Two of these blocks carry an air bearing carriage, one on each side of a guide beam. Each floats 10 µm above a flat base and 10 µm from the beam's flank. Use one part for both sides, turned half round; that makes 60 a year.

Datum: the lower edge facing the beam, at mid length; x points away from the beam, y along it.

The carriage plate lies at height 34 and covers x 0 to 25. It is held by ten M5 screws from above at x 6 and 19, y 0, ±37 and ±74, and, on one side only, located by 4 mm dowels at x 12.5, y ±18.5. It supplies air at 4.5 bar through a 3 mm hole at x 12.5, at y −60 on one side and +60 on the other. The air reaches both films through bought restrictors with a 0.1 mm orifice, 2.96 mm in diameter and 2 mm long, bonded flush with the bearing faces.

Rubber stops on the beam begin at y ±185 and must halt the carriage after 105 mm. The base leaves 55 mm of width at the end of travel. Each block bears about 163 N. Packing brackets need two M5 holes on the outer face, at height 10, y ±25.

Stops at 185 mm and a run of 105 set the length at 160 mm. With a width of 38 mm, the lower face carries 163 N at a mean 0.027 MPa, a small part of the 0.45 MPa supply.

The block is milled from 6061-T6. Its two bearing faces are ground, hard anodised to 80 µm and ground again to match their mates.

A single gallery, drilled from both ends and plugged, runs lengthwise at x 12.5 and height 11. Four jets go down from it and four go sideways to the beam, at y ±20 and ±60, so no cross drillings are needed. Each jet opens in a 3 mm seat, 2 mm deep, for its restrictor; the seats are masked during anodising. The M5 holes from above end about 4 mm over the gallery.

Both air ports are cut in every block, each with an O-ring seat. Whichever way round the block is fitted, one port meets the supply and the other is sealed by the plate. The outer top corner slopes off by 13 mm, starting where the carriage plate ends.

The part in CadQuery (millimetres):

```python
"""Side block."""

import cadquery as cq

FILM = 0.01  # air between bearing faces, whose sizes are the finished ones: they are ground and matched after hard anodising
JET_D = 3
JET_L = 2
JET_FEED = 2.5
O_RING_D, O_RING_CORD, O_RING_SEAT = 4, 1.5, 1.2  # squeezed 20%
LOCK_Y = 25
BEAM_W = 130
CARRIAGE_L = 160
SIDE_W, SIDE_H, SIDE_SLOPE = 38, 34, 13
SIDE_X = BEAM_W / 2 + FILM
SIDE_SCREW_XS, SIDE_SCREW_YS = (71, 84), (-74, -37, 0, 37, 74)
SIDE_AIR_X, SIDE_PORT_Y, SIDE_JET_YS, SIDE_GALLERY_Z, SIDE_DOWEL_Y = 77.5, 60, (20, 60), 11, 18.5
SIDE_LOCK_Z = 10
PITCH = {3: 0.5, 4: 0.7, 5: 0.8, 6: 1, 8: 1.25, 10: 1.5}
TAP_DRILL = {3: 2.5, 4: 3.3, 5: 4.2, 6: 5, 8: 6.8, 10: 8.5}
DOWEL_D = 4


class Holes:
    """A pattern of like holes. Each mouth is a point and the way in; the first reach of the hole is tapped, counterbored or reamed to size."""

    def __init__(self, mouths, drill, depth, size, reach):
        self.mouths = mouths
        self.drill = drill
        self.depth = depth
        self.size = size
        self.reach = reach


def tapped(mouths, m, reach, depth=None):
    return Holes(mouths, TAP_DRILL[m], depth or reach + 3 * PITCH[m], m, reach)


def reamed(mouths, reach):
    return Holes(mouths, DOWEL_D - 0.2, reach + 1, DOWEL_D, reach)


def jets(mouths, depth):
    return Holes(mouths, JET_FEED, depth, JET_D, JET_L)


def ports(mouths, depth):
    return Holes(mouths, 3, depth, O_RING_D + 2 * O_RING_CORD, O_RING_SEAT)


def both(*values):
    return [side * v for side in (-1, 1) for v in values]


def grid(xs, ys):
    return [(x, y) for x in xs for y in ys]


def down(z, points):
    return [((x, y, z), (0, 0, -1)) for x, y in points]


def up(z, points):
    return [((x, y, z), (0, 0, 1)) for x, y in points]


def along(way, points):
    return [(point, way) for point in points]


def from_ends(half, points):
    return [((x, side * half, z), (0, -side, 0)) for side in (-1, 1) for x, z in points]


def cut_holes(part, table):
    """Cuts a table of holes into the part."""
    for holes in table.values():
        for point, way in holes.mouths:
            mouth = cq.Workplane(cq.Plane(origin=point, normal=way))
            part = part.cut(mouth.circle(holes.size / 2).extrude(holes.reach))
            part = part.cut(mouth.circle(holes.drill / 2).extrude(holes.depth))
    return part


SIDE_GALLERY_X = SIDE_AIR_X - SIDE_X
SIDE_HOLES = {
    "carriage screws": tapped(down(SIDE_H, grid([x - SIDE_X for x in SIDE_SCREW_XS], SIDE_SCREW_YS)), 5, 13),
    "dowels": reamed(down(SIDE_H, grid([SIDE_GALLERY_X], both(SIDE_DOWEL_Y))), 6),
    "ports": ports(down(SIDE_H, grid([SIDE_GALLERY_X], both(SIDE_PORT_Y))), SIDE_H - SIDE_GALLERY_Z),
    "gallery": tapped(from_ends(CARRIAGE_L / 2, [(SIDE_GALLERY_X, SIDE_GALLERY_Z)]), 8, 10, CARRIAGE_L / 2 + 0.2),
    "lift jets": jets(up(0, grid([SIDE_GALLERY_X], both(*SIDE_JET_YS))), SIDE_GALLERY_Z),
    "guide jets": jets(along((1, 0, 0), [(0, y, SIDE_GALLERY_Z) for y in both(*SIDE_JET_YS)]), SIDE_GALLERY_X),
    "shipping lock screws": tapped(along((-1, 0, 0), [(SIDE_W, y, SIDE_LOCK_Z) for y in both(LOCK_Y)]), 5, 10),  # for the packing's angles
}

block = (
    cq.Workplane("XY")
    .box(SIDE_W, CARRIAGE_L, SIDE_H, centered=(False, True, False))
    .edges(">X and >Z")
    .chamfer(SIDE_SLOPE)
)

result = cut_holes(block, SIDE_HOLES)
```
